The mast of a driverless forklift tilts on two pivots at its foot, and this piece joins each mast rail to its pivot bearing. Yearly need: 300.

Take the pivot axis as datum. The rail is an upright steel channel; its flat outer face runs from 160 to 40 mm behind the axis. The bearing is a spherical plain bearing GE 40: outer ring 62 mm across and 22 wide, centred 14 mm outside the rail's face, and fitted from outside. A fixed block stands 31 mm outside the rail's face. The truck's leg lies 63 mm below the axis, with leads 7 mm high along its top. As the forks rise, their hooks pass 55 mm ahead of the axis and reach 4 mm outside the rail's face. The mast tilts 4 degrees back and 2 forward. Each pivot takes 10 kN down and up to 23 kN fore or aft. The bearing evens out angular errors between the two sides.

A flat plate against the rail's side gives long welds and keeps the load close to the rail. I cut it by laser from 25 mm S355 and bore the seat 1 mm under size. It gets its final size after welding: the rail's front edge is only 9 mm from the seat, and the spherical bearing takes up a tilted lug but not an oval seat, which would spoil a press of 0.02 mm.

The bearing is pressed into a 61.98 mm seat, 22 mm deep from outside. A 3 mm shoulder with a 56 mm bore stops it. The eye is 100 mm high, which leaves 19 mm of steel around the seat. Its nose, 50 mm ahead of the axis, clears the fork hooks by 5 mm. The resultant of 25 kN over 2 x 19 x 22 mm is 30 MPa.

Toward the tail the plate narrows to 84 mm. That end lies 150 mm behind the axis and drops 10 mm at full back tilt; at 100 mm high it would press on the leads. The outline is symmetrical about the axis, so one part turned over serves both sides.

The model, in CadQuery:

```python
"""Pivot lug. Alike above and below the pivot axis, which lies at x = 15, z = 0; the bearing comes from outside, which is +y, onto a shoulder. The seat is drawn at its final size, which it gets after welding."""

import cadquery as cq

THICK_PLATE = 25
LEAD_IN = 0.3
PRESS = 0.02
MAST_X = -85
CHANNEL_D = 120
MAST_REAR, MAST_FRONT = MAST_X - CHANNEL_D / 2, MAST_X + CHANNEL_D / 2
PIVOT = (15, 290)
BUSH_D = 62
BUSH_L = 22
PIVOT_LUG_H = (84, 100)


def both_sides(*points):
    """The outline of a piece that is alike left and right, from its corners (x, y) on the left."""
    return [*points, *[(x, -y) for x, y in reversed(points)]]


x, (tail, eye) = PIVOT[0], PIVOT_LUG_H

part = (
    cq.Workplane("XZ")
    .polyline(both_sides((MAST_REAR + 10, tail / 2), (MAST_FRONT, eye / 2), (x + eye / 2, eye / 2)))
    .close()
    .extrude(THICK_PLATE / 2, both=True)
    .edges("|Y")
    .edges(">X")
    .fillet(30)
)

face = cq.Workplane("ZX", origin=(x, THICK_PLATE / 2, 0))
part = (
    part.copyWorkplane(face)
    .pushPoints([(0, 0)])
    .cboreHole(BUSH_D - 6, BUSH_D - PRESS, BUSH_L)
    .faces(">Y")
    .edges(cq.selectors.RadiusNthSelector(-1))
    .chamfer(LEAD_IN)
)

result = part
```
